- Drives the single gear stage of a micro servo from its motor.
- Datum: tip of the motor's shaft; forward is away from the motor.
- Shaft: plain, 0.7 mm across, standing 1.2 mm out of the motor's nose. It takes an axial push of 5 N at most.
- Mating gear: 41 teeth, module 0.16, 20°, profile shift −0.35, root diameter 5.97 mm, all backlash cut in the gear; centres 4.08 mm, up to 0.07 mm closer or further apart. Its teeth lie from 0.47 mm ahead of the tip to 0.53 mm behind it, and float 0.1 mm either way.
- Assembly: rides on the motor through a 2.8 mm opening and enters the mesh endwise, at any angle.
- Up to 61,000 rpm, both ways; 0.089 mNm at stall.
- 100,000 a year.

The centre distance leaves 2 × 4.08 / 0.16 − 41 = 10 teeth. So few teeth would be badly undercut, and a profile shift of +0.35 removes most of that. The tips are cut to 0.92 module and keep 0.02 mm from the gear's roots when the centres close by 0.07 mm. They can't be shorter: with the centres 0.07 mm further apart, the path of contact is 0.473 mm against a base pitch of 0.472 mm, so each tooth only just hands over to the next.

The load at the teeth is only 0.089 / 0.8 = 0.11 N, so moulded nylon is strong enough, and it is light on the rotor.

The gear reaches past the shaft's tip, so the pinion is 1.7 mm long with a bore only 1.0 mm deep. The shaft stops on the bore's floor, and the solid end carries the teeth forward. The last 0.2 mm tapers to 80%, to find the mesh.

The inner 0.45 mm of the bore is 0.68 mm, a press fit kept short to limit the push on the shaft. On the motor's side of it a 0.73 mm pilot starts the shaft straight and leaves room for adhesive.

CAD program (FreeCAD, mm):

```python
"""Pinion. z = 0 is its front end and z runs toward the motor; the tip of the shaft lies at z = 0.7."""

from math import acos, cos, pi, radians, sin, tan
import FreeCAD as App
import Part
from FreeCAD import Vector

MODULE = 0.16
PINION_TEETH = 10
PRESSURE_ANGLE = 20
PINION_SHIFT = 0.35
PINION_ADDENDUM, DEDENDUM = 0.92, 1.5  # in modules; the mesh runs with its centres 0.07 off either way
SHAFT_D = 0.7
PINION_L = 1.7
PINION_NOSE_L, PINION_NOSE_SCALE = 0.2, 0.8  # the teeth taper, and find their way into mesh
PINION_BORE_L = 1.0  # the shaft stops on its floor
PINION_BORE, PINION_GRIP_L = 0.68, 0.45  # it centres the pinion, and goes on with 3 N, within the shaft's limit of 5
PINION_PILOT_D = 0.73  # it starts the shaft, and holds the adhesive
LEAD_IN = 0.1  # at the bore's mouth, beyond the shaft's radius


def teeth_outline(teeth, shift, addendum=1, backlash=0):
    """An involute spur gear's outline with deep, full round roots, and a tooth on +x."""
    pitch_r = MODULE * teeth / 2
    base_r = pitch_r * cos(radians(PRESSURE_ANGLE))
    tip_r, root_r = pitch_r + MODULE * (addendum + shift), pitch_r - MODULE * (DEDENDUM - shift)
    thickness = MODULE * (pi / 2 + 2 * shift * tan(radians(PRESSURE_ANGLE))) - backlash

    def involute(r):
        angle = acos(min(base_r / r, 1))
        return tan(angle) - angle

    def half_tooth(r):
        return thickness / (2 * pitch_r) + involute(pitch_r) - involute(r)

    def polar(r, angle):
        return Vector(r * cos(angle), r * sin(angle), 0)

    def flank(r, tooth, side):
        return polar(r, 2 * pi * tooth / teeth + side * half_tooth(r))

    half_gap = pi / teeth - half_tooth(base_r)
    foot_r = root_r * cos(half_gap) / (1 - sin(half_gap))  # where the round root ends
    start_r = max(foot_r, base_r)
    middle_r = (start_r + tip_r) / 2
    curves = []
    for tooth in range(teeth):
        if foot_r < base_r:
            curves.append(Part.LineSegment(flank(foot_r, tooth, -1), flank(base_r, tooth, -1)))
        curves.append(Part.Arc(*(flank(r, tooth, -1) for r in (start_r, middle_r, tip_r))))
        curves.append(Part.Arc(flank(tip_r, tooth, -1), polar(tip_r, 2 * pi * tooth / teeth), flank(tip_r, tooth, 1)))
        curves.append(Part.Arc(*(flank(r, tooth, 1) for r in (tip_r, middle_r, start_r))))
        if foot_r < base_r:
            curves.append(Part.LineSegment(flank(base_r, tooth, 1), flank(foot_r, tooth, 1)))
        gap = 2 * pi * (tooth + 0.5) / teeth
        curves.append(Part.Arc(flank(foot_r, tooth, 1), polar(root_r, gap), flank(foot_r, tooth + 1, -1)))
    return Part.Wire([curve.toShape() for curve in curves])


teeth = teeth_outline(PINION_TEETH, PINION_SHIFT, PINION_ADDENDUM)
front = teeth.copy()
front.scale(PINION_NOSE_SCALE, Vector(0, 0, 0))
teeth.translate(Vector(0, 0, PINION_NOSE_L))
nose = Part.makeLoft([front, teeth], True, True)
body = Part.Face(teeth).extrude(Vector(0, 0, PINION_L - PINION_NOSE_L))
pinion = nose.fuse(body).removeSplitter()

pilot_l = PINION_BORE_L - PINION_GRIP_L
mouth_r = SHAFT_D / 2 + LEAD_IN
pinion = pinion.cut(Part.makeCylinder(PINION_BORE / 2, PINION_BORE_L, Vector(0, 0, PINION_L - PINION_BORE_L)))
pinion = pinion.cut(Part.makeCylinder(PINION_PILOT_D / 2, pilot_l, Vector(0, 0, PINION_L - pilot_l)))
pinion = pinion.cut(Part.makeCone(0, mouth_r, mouth_r, Vector(0, 0, PINION_L - mouth_r)))

result = pinion
Part.show(result)
```
